Grippers and test weights up to 5 kg bolt to this plate, whose front must follow ISO 9409-1-40-4-M6: a 50 mm h8 spigot, four M6 threads on a 40 mm circle, a 25 mm H7 recess at least 6 mm deep and a 6 mm H7 pin hole on the same circle. Behind, it sits in a flange pocket of 50 mm H7, 4 mm deep, with a 4 mm dowel 18 mm from the axis, and a single M6 screw on the axis holds it to a thread that begins 3.5 mm behind the pocket's floor. The tool face must stand 6 mm out of the pocket and bear 467 N sideways; the yearly need is two.

The standard fixes the front, so my choices are the metal and how the centre screw fits. The plate is 10 mm thick: 4 mm in the pocket and 6 mm in front. The 25 mm recess goes 6.2 mm deep, which leaves a web of 3.8 mm. A countersunk M6 needs 3.4 mm of cone, so its head just sinks in and the recess stays free for the tool's pilot.

Tools are changed often, so I take 7075-T6 for stronger threads, and run the four M6 threads through the full 10 mm. The pocket's floor lies right behind them: a screw that reaches deeper would press on it and force the plate out against its centre screw, so tool screws may reach at most 9 mm into the plate. Face, recess and rim are turned in one chucking, so that the tool sits centred on the flange. The back bears on the pocket's floor and so sets the tilt; it is faced afterwards in soft jaws, parallel to the tool face within 0.03 mm.

The rim is 49.98 mm, which suits both the pocket and the h8 spigot. The dowel hole is reamed 0.02 mm easy, so the plate lifts off its pin. The sideways load tilts it by only 4.7 N m, which one screw holds.

CAD program (build123d, mm):

```python
"""Tool plate. The bright tool face, to ISO 9409-1-40-4-M6."""

import math
from typing import NamedTuple
from build123d import *

FORE_L = 336
EDGE = 0.5
CLOSE = 0.02
EASY = 0.02
PITCH = {2.5: 0.45, 3: 0.5, 4: 0.7, 5: 0.8, 6: 1}
CORE = {2.5: 2.05, 3: 2.5, 4: 3.3, 5: 4.2, 6: 5}
CLEAR = {2.5: 2.9, 3: 3.4, 4: 4.5, 5: 5.5, 6: 6.6, 8: 9}
COUNTERBORE = {2.5: 5, 3: 6.5, 4: 8, 6: 11}
SUNK_HEAD = 2.24  # ISO 10642, times the thread
POINT = 140  # carbide drills
DOWEL_D = 4
TOOL_FLANGE_T = 9
TOOL_FLANGE_X = 321
TOOL_SEAT = 4
TOOL_DOWEL_X = 18
TOOL_D, TOOL_PCD, TOOL_PILOT_D, TOOL_PILOT, TOOL_PIN_D = 50, 40, 25, 6.2, 6  # ISO 9409-1-40-4-M6: 50 h8, 25 H7 at least 6 deep, 6 H7
TOOL_T = FORE_L - TOOL_FLANGE_X - TOOL_FLANGE_T + TOOL_SEAT


class Holes(NamedTuple):
    """A pattern of like holes. They start on "face" and run against its normal."""
    name: str
    kind: str  # "clear", "counterbore", "countersink", "tap", "ream" or "recess"
    size: float  # the screw, pin or recess
    face: Plane
    spots: list
    depth: float
    blind: bool = False
    sink: float = 0
    play: float = 0

    @property
    def finished_d(self):
        return round(self.size + self.play, 2) if self.kind in ("tap", "ream") else self.drill_d

    @property
    def drill_depth(self):
        return self.depth + (2 * PITCH[self.size] if self.kind == "tap" and self.blind else 0)

    @property
    def drill_d(self):
        if self.kind in ("ream", "recess"):
            return self.size - 0.2 * (self.kind == "ream")
        return (CORE if self.kind == "tap" else CLEAR)[self.size]

    @property
    def places(self):
        return [self.face.location * Pos(x, y) for x, y in self.spots]


def polar(r, angle):
    return r * math.cos(math.radians(angle)), r * math.sin(math.radians(angle))


def pitch_circle(pcd, count, start=0):
    return [polar(pcd / 2, start + 360 * k / count) for k in range(count)]


def top(z):
    return Plane.XY.offset(z)


def chamfered(profile):
    """(radius, z) corners of a turned profile that is given as (diameter, z) or (diameter, z, chamfer)."""
    corners, out = [Vector(p[0] / 2, p[1]) for p in profile], []
    for k, p in enumerate(profile):
        here, beside = corners[k], (corners[k - 1], corners[(k + 1) % len(corners)])
        out += [here + (q - here).normalized() * p[2] for q in beside] if len(p) > 2 else [here]
    return [(round(q.X, 4), round(q.Y, 4)) for q in out]


def half_section(profile):
    with BuildSketch(Plane.XZ) as sketch:
        Polygon(*chamfered(profile), align=None)
    return sketch.sketch


def hole_tool(h):
    """The room that one hole of a pattern takes."""
    d = h.finished_d
    mouth = {"counterbore": lambda: [(COUNTERBORE[h.size], 0), (COUNTERBORE[h.size], -h.sink), (d, -h.sink)],
             "countersink": lambda: [(SUNK_HEAD * h.size, 0), (d, -(SUNK_HEAD * h.size - d) / 2)]}.get(h.kind, lambda: [(d, 0)])()
    cone = h.drill_d / 2 / math.tan(math.radians(POINT / 2))
    floor = [(h.drill_d, -h.depth), (h.drill_d, -h.drill_depth), (0, -h.drill_depth - cone)] if h.blind else [(0, -h.depth)]
    with BuildPart() as tool:
        revolve(half_section(list(dict.fromkeys([(0, 0), *mouth, (d, -h.depth), *floor]))), Axis.Z)
    return tool.part


def drill(*patterns):
    for h in patterns:
        tool = hole_tool(h)
        with Locations(*h.places):
            add(tool, mode=Mode.SUBTRACT)


def turned(profile, *patterns):
    """A piece that is one revolved profile with its holes."""
    with BuildPart() as part:
        revolve(half_section(profile), Axis.Z)
        drill(*patterns)
    return part.part


TOOL_WEB = TOOL_T - TOOL_PILOT
TOOL_PROFILE = [(CLEAR[6], 0), (TOOL_D - CLOSE, 0, EDGE), (TOOL_D - CLOSE, TOOL_T, EDGE), (TOOL_PILOT_D, TOOL_T, EDGE), (TOOL_PILOT_D, TOOL_WEB), (CLEAR[6], TOOL_WEB)]
TOOL_DRILLING = [Holes("tool screws", "tap", 6, top(TOOL_T), pitch_circle(TOOL_PCD, 4, 45), TOOL_T),
                 Holes("tool pin", "ream", TOOL_PIN_D, top(TOOL_T), [(-TOOL_PCD / 2, 0)], TOOL_T),
                 Holes("clocking dowel", "ream", DOWEL_D, top(TOOL_T), [(TOOL_DOWEL_X, 0)], TOOL_T, play=EASY),
                 Holes("centre screw", "countersink", 6, top(TOOL_WEB), [(0, 0)], TOOL_WEB)]

result = turned(TOOL_PROFILE, *TOOL_DRILLING)
```
